Datum: spindle axis under the cleat's centre; x to the toe, y outward, z out of the face, in mm. The second face is the first turned 180 degrees about y.

- Joins the bearings to both bindings of a bicycle pedal.
- Needle bearing, 14 outside, pressed in at y -26.5 to -14.5. Seal, 15 seat, y -30 to -27, with a 15.9 bead.
- Ball bearings, 13 outside, y 12.8 to 20.8; M14 x 0.75 cap, flush at 26.5. Spindle between: 9 at y -14.5, at most 7.6 from y -12 on.
- Toe hook: feet of 5.1 radius at z 8; M3.5 screws at x 6.1, y ±9.75, reaching z 3.
- Jaw: 34.8 wide, on a 4.1 pin at x -17.7, z 0; pin head 6.6 and M5 thread start at y -22. Stops: z 1 closed, x -12.7 open, y ±15.4 to 17.4.
- Spring legs, 2.2 wire: y ±13.3, z 3.2, tips at x -7.4; 170 N each.
- 1,000 N down; 150 N up at each binding end.
- Mud; low mass; 40,000 yearly.

Spindle and both pins lie in one plane, so a closed-die forging in 6061-T6 can part flat through all of them, with 3 degrees of draft. Forging puts metal into four arms and the screw bosses without cutting it from a block. Bearing seats, hook seats and jaw stops carry stock and are machined.

The barrel is 18 mm thick, which leaves 2 mm above and below the needle bearing. Front and back the wall falls to about 1.5 mm at y -14.5, where the barrel is already narrowing. The spring-leg holes there end about 0.6 mm from the bearing's seat, so their depth must be held. It narrows to about 13 mm front to back under the cleat.

Next to the needle bearing the bore is 11 mm as far as y -12.5, to clear the thicker end of the spindle; beyond that it narrows to 8 mm. The hook screws' threads, 6.1 mm deep, end about 0.7 mm from it, so their depth must be held.

The arms stand 35.8 mm apart and give the jaw 0.5 mm of play each side. At the stops the cutter runs 0.3 mm past both faces of the corner, so its 1 mm radius stays out of the jaw's way. Raised pads take 3 mm of each spring leg. Paint finishes the outside.

The part in CadQuery (millimetres):

```python
"""Body."""

from math import cos, radians, sin, tan
import cadquery as cq

DRAFT, END_STOCK = 3, 1.5
PARTING_R, FACET_R, ARM_R, EDGE_R, ROOT_R, SMALL_R = 10, 1.5, 2, 0.9, 0.8, 0.6
CRANK_END, OUTER_FACE, WAIST_END, ARM_IN = -30.3, 26.5, 16.7, 17.9
END_SECTION = [(9.2, 0), (9, 3.8), (4.1, 9), (-5.8, 9), (-8.9, 5.3)]  # half of the barrel
WAIST_SECTION = [(6.4, 0), (6.25, 2.8), (3.1, 8.6), (-4.8, 8.6), (-6.15, 4.5)]
ARM_PROFILE = [(-6, 7), (-14, 6.8), (-21, 5.3), (-23.9, 2.2), (-24.1, 0), (-22.4, -4.5), (-6, -4.5)]
ARM_ROOT, ARM_SLOPE = 26.8, 10.5  # where the arm's outer flank would meet the axis, and its angle
SCREW_X, SCREW_Y = 6.1, 9.75
SEAT_Z, SEAT_R, BOSS_R, BOSS_Z, BOSS_UNDER, BOSS_EDGE = 8, 5.4, 5.1, 9.2, -2.4, 1.2
RIM_R, RIM_Z, RIM_UNDER, RIM_FROM, RIM_TO, RIM_CORNER = 7.4, 9.3, -1, 35, 125, 1.3
LUG_END, LUG_IN, LUG_SIZE, LUG_TOP, LUG_UNDER = -12.7, 15.1, (7, 5), 1, -4.2
PAD_END, PAD_IN, PAD_SIZE, PAD_TOP, PAD_UNDER, PAD_R = -10.6, 10.8, (5, 8), 6.4, -1.2, 1.2  # takes a spring's straight leg 3 deep
LUG_STOCK, ARM_STOCK, POCKET_END, POCKET_IN, POCKET_R = 1, 0.3, -9.3, 14.9, 1  # the faces that guide and stop a jaw are milled
CORNER_IN = 0.7  # from the cutter's centre to lug and arm; it cuts 0.3 into both, so that its radius is out of the jaw's way
HOOK_THREAD = 3.5
HOOK_PITCH = 0.6
HOOK_TAP_DEPTH = 6.1
HOOK_DRILL_DEPTH = 7.1
INNER_OD = 14
INNER_W = 12
INNER_AT = -26.5
OUTER_OD = 13
OUTER_AT = 12.8
INNER_FLOOR = INNER_AT + INNER_W + 0.2
BORE_D, STEP_D, STEP_END, CLEAR_D, CLEAR_DEPTH = 8, 11, -12.5, 10, 0.4
SEAL_OD = 15
SEAL_END = -27
SEAL_MOUTH, INNER_MOUTH, MOUTH_ANGLE = 16, 14.4, 30  # lead-ins for seal and cup
GROOVE_D, GROOVE_W, GROOVE_AT = 15.9, 1.2, -28.9  # takes the seal's bead
CAP_THREAD = 14
CAP_PITCH = 0.75
CAP_TAP_DEPTH = 5.2
CAP_DRILL_DEPTH = 6.4
PIN_X = -17.7
PIN_HOLE = 4.2
PIN_THREAD = 5
PIN_SEAT = -22
PIN_SPOT_D = 7
PIN_MOUTH = 5.5
SCREW_SLOPE = 25
COIL_R = 3.8
COIL_PITCH = 2.4
COIL_TURNS = 4
COIL_IN = 3.5
LEG_HOLE = 2.4
LEG_HOLE_END = 10.8
COIL_ALONG, COIL_ABOVE = -0.5, -0.4  # its legs draw the coil against the pin
COIL_ANGLE = 360 * COIL_TURNS + SCREW_SLOPE
COIL_OUT = COIL_IN + COIL_PITCH * COIL_ANGLE / 360
SIDES = (1, -1)
ADJUSTER = cq.Location((PIN_X, 0, 0), (0, 1, 0), -SCREW_SLOPE)  # on the pin, x leaning SCREW_SLOPE out of the face
COIL = ADJUSTER * cq.Location((COIL_ALONG, 0, COIL_ABOVE))
LEG = COIL * cq.Location((0, 0, 0), (0, 1, 0), SCREW_SLOPE) * cq.Location((0, 0, COIL_R))  # x along a spring's straight leg


def round_piece(plane, *corners):
    """A solid round piece about the plane's y, from its corners as (diameter, y)."""
    half_section = [(0, corners[0][1]), *[(d / 2, y) for d, y in corners], (0, corners[-1][1])]
    return cq.Workplane(plane).polyline(half_section).close().revolve(360, (0, 0, 0), (0, 1, 0))


def barrel_section(half, y):
    points = [*half, *[(-x, -z) for x, z in half]]
    section = cq.Face.makeFromWires(cq.Wire.makePolygon([cq.Vector(x, y, z) for x, z in points], close=True))
    section = section.fillet2D(PARTING_R, [v for v in section.Vertices() if abs(v.Z) < 1])
    return section.fillet2D(FACET_R, [v for v in section.Vertices() if abs(v.Z) > 2])


def arm():
    profile = (
        cq.Sketch()
        .polygon([*ARM_PROFILE, ARM_PROFILE[0]])
        .vertices(cq.selectors.BoxSelector((-30, -10, -1), (-10, 10, 1)))
        .fillet(ARM_R)
    )
    return (
        cq.Workplane()
        .polyline([(0, ARM_IN - ARM_STOCK), (0, ARM_ROOT), (-30, ARM_ROOT - 30 * tan(radians(ARM_SLOPE))), (-30, ARM_IN - ARM_STOCK)])
        .close()
        .extrude(10, both=True, taper=DRAFT)
        .edges(cq.selectors.BoxSelector((-29, 0, -1), (-1, 30, 1)))  # the flanks' parting lines
        .fillet(PARTING_R)
        .intersect(cq.Workplane("XZ").placeSketch(profile).extrude(30, both=True))
        .faces()
        .filter(lambda f: abs(f.normalAt().y) > 0.9)
        .edges()
        .filter(lambda e: e.Center().x < -7 and abs(e.Center().z) > 2)
        .fillet(EDGE_R)
    )


def lump(plan, top, under, radius):
    """A forged lump: its plan at the parting, drawn up and down with draft, its edges rounded."""
    upper = cq.Workplane().placeSketch(plan).extrude(top, taper=DRAFT)
    lower = cq.Workplane().placeSketch(plan).extrude(under, taper=DRAFT)
    return upper.union(lower).faces("<Z or >Z").edges().fillet(radius)


def lumps():
    """A screw boss, the rim round the hook's foot, the lug that stops a jaw, and the pad for a spring's leg."""
    boss = cq.Sketch().circle(BOSS_R)
    rim = (
        cq.Sketch()
        .polygon([(0, 0), *[(12 * cos(radians(a)), -12 * sin(radians(a))) for a in (RIM_TO, RIM_FROM)], (0, 0)])
        .circle(RIM_R, mode="i")
        .reset()
        .vertices()
        .fillet(RIM_CORNER)
    )
    lug = cq.Sketch().rect(*LUG_SIZE).vertices().fillet(1)
    pad = cq.Sketch().rect(*PAD_SIZE).vertices().fillet(PAD_R)
    return [
        lump(boss, BOSS_Z, BOSS_UNDER, BOSS_EDGE).translate((SCREW_X, SCREW_Y, 0)),
        lump(rim, RIM_Z, RIM_UNDER, SMALL_R).translate((SCREW_X, SCREW_Y, 0)),
        lump(lug, LUG_TOP + LUG_STOCK, LUG_UNDER, SMALL_R).translate((LUG_END - LUG_STOCK + LUG_SIZE[0] / 2, LUG_IN + LUG_SIZE[1] / 2, 0)),
        lump(pad, PAD_TOP, PAD_UNDER, SMALL_R).translate((PAD_END + PAD_SIZE[0] / 2, PAD_IN + PAD_SIZE[1] / 2, 0)),
    ]


def fourfold(feature):
    pair = feature.mirror("XZ", union=True)
    return pair.union(pair.rotate((0, 0, 0), (0, 1, 0), 180))


def at_root(edge):
    """Whether an edge lies where an arm meets the barrel."""
    c = edge.Center()
    return 7 < abs(c.x) < 9.5 and 17.5 < abs(c.y) < 25.8


def forging():
    """The body as it leaves the dies."""
    sections = [barrel_section(END_SECTION, -WAIST_END), barrel_section(WAIST_SECTION, 0), barrel_section(END_SECTION, WAIST_END)]
    part = cq.Workplane(obj=cq.Solid.makeLoft([section.outerWire() for section in sections]))
    for side in SIDES:
        part = part.union(cq.Solid.extrudeLinear(barrel_section(END_SECTION, side * WAIST_END), cq.Vector(0, side * 20, 0)))
    dies = (
        cq.Workplane(origin=(0, (CRANK_END + OUTER_FACE) / 2, 0))
        .rect(30, OUTER_FACE - CRANK_END + 2 * END_STOCK)
        .extrude(10, both=True, taper=DRAFT)
    )
    part = part.intersect(dies).union(fourfold(arm())).edges().filter(at_root).fillet(ROOT_R)
    for feature in lumps():
        part = part.union(fourfold(feature))
    return part


lead = 0.5 / tan(radians(MOUTH_ANGLE))
body = forging().intersect(
    cq.Workplane().box(60, OUTER_FACE - CRANK_END, 60).translate((0, (CRANK_END + OUTER_FACE) / 2, 0))
)

# bearing seats and cap thread
body = body.cut(
    round_piece(
        "XY",
        (SEAL_MOUTH, CRANK_END),
        (SEAL_OD, CRANK_END + lead * (SEAL_MOUTH - SEAL_OD)),
        (SEAL_OD, GROOVE_AT),
        (GROOVE_D, GROOVE_AT),
        (GROOVE_D, GROOVE_AT + GROOVE_W),
        (SEAL_OD, GROOVE_AT + GROOVE_W),
        (SEAL_OD, SEAL_END),
        (INNER_MOUTH, SEAL_END),
        (INNER_OD, SEAL_END + lead * (INNER_MOUTH - INNER_OD)),
        (INNER_OD, INNER_FLOOR),
        (STEP_D, INNER_FLOOR),
        (STEP_D, STEP_END),
        (BORE_D, STEP_END + (STEP_D - BORE_D) / 2 * tan(radians(20))),
        (BORE_D, OUTER_AT - CLEAR_DEPTH),
        (CLEAR_D, OUTER_AT - CLEAR_DEPTH),
        (CLEAR_D, OUTER_AT),
        (OUTER_OD, OUTER_AT),
        (OUTER_OD, OUTER_FACE - CAP_DRILL_DEPTH),
        (CAP_THREAD - CAP_PITCH, OUTER_FACE - CAP_DRILL_DEPTH),
        (CAP_THREAD - CAP_PITCH, OUTER_FACE - CAP_TAP_DEPTH),
        (CAP_THREAD, OUTER_FACE - CAP_TAP_DEPTH),
        (CAP_THREAD, OUTER_FACE),
    )
)

for end, inside, height in ((POCKET_END, POCKET_IN, 10), (LUG_END, POCKET_IN - 2, -10)):  # over the lug, where the closed jaw rests, and before it, where the open jaw stops
    pocket = (
        cq.Workplane(origin=(end - 10, (inside + ARM_IN) / 2, LUG_TOP))
        .rect(20, ARM_IN - inside)
        .extrude(height)
        .edges("|Z")
        .fillet(POCKET_R)
    )
    body = body.cut(fourfold(pocket))
corner = cq.Workplane(origin=(LUG_END - CORNER_IN, ARM_IN - CORNER_IN, LUG_TOP)).circle(POCKET_R).extrude(-10)
body = body.cut(fourfold(corner))

screw_seat = round_piece(
    "XZ",
    (HOOK_THREAD - HOOK_PITCH, SEAT_Z - HOOK_DRILL_DEPTH),
    (HOOK_THREAD - HOOK_PITCH, SEAT_Z - HOOK_TAP_DEPTH),
    (HOOK_THREAD, SEAT_Z - HOOK_TAP_DEPTH),
    (HOOK_THREAD, SEAT_Z),
    (2 * SEAT_R, SEAT_Z),
    (2 * SEAT_R, SEAT_Z + 5),
).translate((SCREW_X, SCREW_Y, 0))
body = body.cut(fourfold(screw_seat))

pin_hole = round_piece(
    "XY",
    (PIN_SPOT_D, PIN_SEAT - 5),
    (PIN_SPOT_D, PIN_SEAT),
    (PIN_MOUTH, PIN_SEAT),
    (PIN_THREAD, PIN_SEAT + lead * (PIN_MOUTH - PIN_THREAD)),
    (PIN_THREAD, PIN_SEAT + 6),
    (PIN_HOLE, PIN_SEAT + 6),
    (PIN_HOLE, PIN_SEAT + 50),
)
for side in SIDES:
    body = body.cut(pin_hole.translate((side * PIN_X, 0, 0)))

leg_hole = cq.Workplane("YZ").circle(LEG_HOLE / 2).extrude(-6).val().moved(LEG * cq.Location((LEG_HOLE_END, COIL_OUT, 0)))
body = body.cut(fourfold(cq.Workplane(obj=leg_hole)))

result = body
```
